- Design the side wall of a mobile robot's welded frame. The same piece, turned half round, serves the other side: 300 a year.
- Datum: floor under the drive axle; y along, z up; outer face at x 230.
- It stands on a base plate at z 49, and cross walls at y ±214 butt against its inner face. A lid lies at z 220, with M4 screws at x 211, y ±55.
- A 160 wheel, centred at z 80, comes out sideways.
- A pivot pin with a 32 head enters at y −130, z 105; on the turned piece at +130.
- Stop button, 22.3, at y ±95, z 172. Cover screws, M4, at y ±103, z 93.
- Cover supports, 22 wide, rest at y ±300, z 106. Casters 75 high swivel below, beyond y ±240.
- Lift screws at y ±170 need greasing at about z 92.
- A battery stands on z 106 beyond the cross wall. At +y it is stopped and held by an M5 screw at (232, 135); at −y it slides out, and is held by M5 at y −226 and −244, z 94.

Since one piece must serve both sides, holes that both sides need at the same end of the robot are present at both ends. The pivot pin's 36 way and the button hole therefore appear twice.

It is 4 mm S235, laser-cut and bent once. An arch of radius 85 about the wheel's axis, open at the foot, leaves 5 round the wheel as it comes out. Above the arch, a flange 144 long turns inward under the lid and takes its two screws. Notches 5 wide at its ends free the bend.

Horns reach to y ±320. Their undersides rise to z 83–86 over the casters, and their top edges at z 106 carry the cover. The outlines of the two ends differ only above that edge. At +y a sloping gusset rises to the lid and stops the battery; at −y the horn stays bare, so the battery can slide over it.

Two windows, 42 x 52, give access to the lift screws.

The part in build123d (millimetres):

```python
"""Side plate."""

from functools import cache
from build123d import *

STOP_Y = 95
STOP_Z = 172
BUTTON_HOLE = 22.3
SEAM_Y = STOP_Y
SHELL_SCREW_Y = SEAM_Y + 8
SHELL_SCREW_Z = 93
FLOOR_Z = 44
FLOOR_T = 5
FLOOR_TOP = FLOOR_Z + FLOOR_T
FRAME_X, FRAME_Y, FRAME_T, FRAME_TOP = 230, 214, 4, 220
FRAME_BEND = 4
FLANGE_W = 30
SIDE_FLANGE_Y = 72
RELIEF = 5
GUSSET_Y, HORN_ROOT, HORN_Y, HORN_Z, GREASE_WINDOW, GREASE_WINDOW_AT = 265, 236, 320, 86, (42, 52, 8), (181, 92)
SIDE_FLANGE_SCREWS, SIDE_FLANGE_X = (-55, 55), 211
CASTER_H = 100
PLATE_T = 6
PLATE_TOP = CASTER_H + PLATE_T
WELL_R = 85
WHEEL_D = 160
AXLE_Z = WHEEL_D / 2
PIVOT_AT = (-130, 25)
PIVOT_Y, PIVOT_Z = PIVOT_AT[0], AXLE_Z + PIVOT_AT[1]
PIN_WAY = 36
BATTERY_LUG_SCREWS = [(226, 94), (244, 94)]
BATTERY_END_SCREW = (232, 135)
CLEAR = {3: 3.4, 4: 4.5, 5: 5.5, 6: 6.6, 8: 9}
UP = (0, 0, 1)
LEFT = (-1, 0, 0)
RIGHT = (1, 0, 0)
AFT = (0, 1, 0)
CUT = Mode.SUBTRACT


def facing(origin, way):
    """A place whose z points the given way."""
    return Plane(origin=origin, z_dir=way).location


def level(z, spots, way=UP):
    return [facing((x, y, z), way) for x, y in spots]


def barrel(d, z0, z1, places=(Location(),), mode=Mode.ADD):
    """A round boss, or with CUT a bore, from z0 to z1 along each place's z."""
    with Locations(*[place * Pos(0, 0, (z0 + z1) / 2) for place in places]):
        Cylinder(d / 2, abs(z1 - z0), mode=mode)


def holes(places, d, depth):
    barrel(d, -depth, 0, places, CUT)


def folded(plane, points, thickness, radius, side=Side.LEFT):
    """The section of a bent sheet: points run along its outside, radius is the inside one."""
    with BuildSketch(plane) as section:
        with BuildLine():
            FilletPolyline(*points, radius=radius + thickness)
            offset(amount=thickness, side=side, kind=Kind.INTERSECTION)
        make_face()
    return section.sketch


def both_sides(spots):
    return spots + [(-x, y) for x, y in spots]


@cache
def make_side_plate():
    """The right one; the left is the same, turned half round. The drive wheel comes off through its arch.

    The gusset is the battery's end stop on the right; on the left the battery slides out over the bare horn.
    """
    outside, root = Plane.YZ.offset(FRAME_X), FRAME_TOP - FRAME_BEND - 2 * FRAME_T
    horn = [(HORN_ROOT, FLOOR_TOP), (HORN_ROOT + 14, HORN_Z - 3), (HORN_Y, HORN_Z), (HORN_Y, PLATE_TOP)]
    gusset, bare = [(GUSSET_Y, PLATE_TOP), (FRAME_Y + 8, FRAME_TOP)], [(FRAME_Y, PLATE_TOP), (FRAME_Y, FRAME_TOP)]
    relief = [(SIDE_FLANGE_Y + RELIEF, FRAME_TOP), (SIDE_FLANGE_Y + RELIEF, root)]
    with BuildPart() as plate:
        with BuildSketch(outside):
            Polygon(*horn, *gusset, *relief, *[(-y, z) for y, z in reversed(horn + bare + relief)], align=None)
            with Locations(*both_sides([GREASE_WINDOW_AT])):
                RectangleRounded(*GREASE_WINDOW, mode=CUT)  # to grease the lift screws
            with Locations((0, 0)):
                SlotCenterToCenter(2 * AXLE_Z, 2 * WELL_R, rotation=90, mode=CUT)
            with Locations(*both_sides([(PIVOT_Y, PIVOT_Z)])):
                Circle(PIN_WAY / 2, mode=CUT)  # for reamer and pivot pin
        extrude(amount=FRAME_T, dir=LEFT)
        extrude(folded(Plane.XZ.offset(SIDE_FLANGE_Y), [(FRAME_X, root - 5), (FRAME_X, FRAME_TOP), (FRAME_X - FLANGE_W + 2, FRAME_TOP)], FRAME_T, FRAME_BEND), 2 * SIDE_FLANGE_Y, dir=AFT)
        holes(level(FRAME_TOP, [(SIDE_FLANGE_X, y) for y in SIDE_FLANGE_SCREWS]), 4, FRAME_T)
        holes([facing((FRAME_X, y, STOP_Z), RIGHT) for y in (-STOP_Y, STOP_Y)], BUTTON_HOLE, FRAME_T)
        holes([facing((FRAME_X, *BATTERY_END_SCREW), RIGHT)], CLEAR[6], FRAME_T)
        holes([facing((FRAME_X, -y, z), RIGHT) for y, z in BATTERY_LUG_SCREWS], 5, FRAME_T)
        holes([facing((FRAME_X, y, SHELL_SCREW_Z), RIGHT) for y in (-SHELL_SCREW_Y, SHELL_SCREW_Y)], 4, FRAME_T)
    return plate.part


result = make_side_plate()
```
